Accepted euro coins fall out of a coin acceptor and must reach a cash box below it without jumping out on the way. One is needed per machine, 120 a year.

Zero is the middle of the acceptor's exit, a slot 6 × 30 in its underside, long side running front to back. The box's rim is 71 lower, and the box is drawn out level, so nothing may hang below its rim. A steel bracket offers an upright face 7.5 to the left of the exit's middle. A button's terminals end 35 in front, and a second exit lies 60 behind. Coins are up to 26 across; the place is dry and nobody sees it.

Coins need a smooth tube a little larger than the slot they leave, over a short drop. Stainless box section of 15 × 35 with a 1.5 wall has 12 × 32 inside, so the 6 × 30 exit opens into it with 3 and 1 to spare at each side, and a coin can't catch on the upper edge. Its flat side lies against the bracket's face and is welded there. That needs no flange and no hole.

The length is 68. It starts 1 below the acceptor and ends 2 above the box's rim, so the box slides out freely underneath. At 35 deep it stays well clear of the button's terminals and leaves room for a tube under the second exit. It is sawn from stock, with the ends deburred. Bare stainless won't shed paint flakes under years of coins.

The part in FreeCAD (millimetres):

```python
"""Cash chute. The origin is the middle of its upper end, 1 below the acceptor's exit; it runs down to -z."""

import FreeCAD as App
import Part
from FreeCAD import Vector

SHEET = 1.5
COIN_AT = (101, 830)
ACCEPTOR_H = 130
CHUTE = (15, 35)
CASH_Z = 622
CASH_SIZE = (130, 96, 72)

CHUTE_TOP = COIN_AT[1] - ACCEPTOR_H / 2 - 1  # just under the acceptor's two exits
CASH_CHUTE_L = CHUTE_TOP - CASH_Z - CASH_SIZE[2] - 2
length = CASH_CHUTE_L


def centred_box(w, h):
    """Box centred on the z axis, from z = 0 down to -length."""
    return Part.makeBox(w, h, length, Vector(-w / 2, -h / 2, -length))


tube = centred_box(*CHUTE).cut(centred_box(CHUTE[0] - 2 * SHEET, CHUTE[1] - 2 * SHEET))

result = tube
Part.show(result)
```
